At one end of each air-shower cabinet, an outer panel closes the end beside the door's hinges. Sizes in mm, from the end face, the chamber face and the floor.

- It covers 450 x 1990, with no screw showing.
- A 40 x 60 door post stands in the chamber-side corner, 1.2 behind both faces. The chamber's wall sheet begins 55 from the end face.
- On the far side, the side sheet begins 3.6 from the end face and needs a lap to be joined.
- Four hinges, 102 high, are centred 157, 912, 1667 and 1840 up. Their 3 mm leaves lie directly on the post and reach 30.5 back from the end face. The post carries the door.
- Air at up to 375 Pa presses from inside, between the post and an upright wall 290 from the chamber face; beyond it, 750 Pa. This wall stands on a deck 620 up. Below the deck the face is free from the post to the side sheet, and a suction of up to 150 Pa draws it inward.
- Wiped with 70% isopropanol.
- 240 a year; no press tools.

Since the post carries the door, this panel only has to close the end and keep out of the hinges' way. It is 1.2 mm DC01, laser cut, folded along both long edges and powder-coated, which stands the wiping.

The chamber-side return is 55 deep and meets the wall sheet over the post, where both can be welded. The other return is 30 deep and laps the side sheet by 26.

Each hinge gets a mortise 103 high and 31 deep in the return, with 0.5 of play at each end and behind the leaf. It also cuts 4.2 into the front face. The fold's outside radius is 3.6, so the whole bend is gone where the leaf passes. Behind each mortise, 24 of the return runs on unbroken.

The face between post and upright wall spans 249. At 375 Pa a strip of it, taken as hinged at both edges, bows about 0.6 mm, and the narrower bay beyond 0.2 mm. Below the deck the face spans 406, and 150 Pa draws such a strip in by about 1.8 mm; the deck and the cabinet's base hold it too, so it bows less. It needs no rib.

The part in CadQuery (millimetres):

```python
"""Hinge panel. It closes the cabinet's end beside the door's hinges, with a mortise through the fold for each hinge.

x runs from the middle of the width, with the chamber face at x = 225; y runs inward from the end face, z up from the floor.
"""

import cadquery as cq

HEIGHT = 2140
DEPTH = 1000
CABINET_W, ROOF_H = 450, 150
CABINET_H = HEIGHT - ROOF_H
END_Y = DEPTH / 2
SKIN = 1.2
JAMB_RETURN = 55
SIDE_RETURN = 30
CORNER_R = 2 * SKIN
HINGES = [157, 912, 1667, 1840]
HINGE_L = 102
LEAF_W = 38
HINGE_Y = -END_Y - 7.5

side = CABINET_W / 2
bend = CORNER_R + SKIN  # outside radius of the folds

panel = (
    cq.Workplane("XY")
    .moveTo(side, JAMB_RETURN)
    .lineTo(side, bend)
    .tangentArcPoint((side - bend, 0), relative=False)
    .lineTo(-side + bend, 0)
    .tangentArcPoint((-side, bend), relative=False)
    .lineTo(-side, SIDE_RETURN)
    .lineTo(-side + SKIN, SIDE_RETURN)
    .lineTo(-side + SKIN, bend)
    .tangentArcPoint((-side + bend, SKIN), relative=False)
    .lineTo(side - bend, SKIN)
    .tangentArcPoint((side - SKIN, bend), relative=False)
    .lineTo(side - SKIN, JAMB_RETURN)
    .close()
    .extrude(CABINET_H)
)

# hinge leaves lie square to x
mortises = (
    cq.Workplane("YZ", origin=(side, 0, 0))
    .pushPoints([(HINGE_Y + END_Y, height) for height in HINGES])
    .rect(2 * LEAF_W + 1, HINGE_L + 1)
    .extrude(CORNER_R + 1.5 * SKIN, both=True)
)

result = panel.cut(mortises)
```
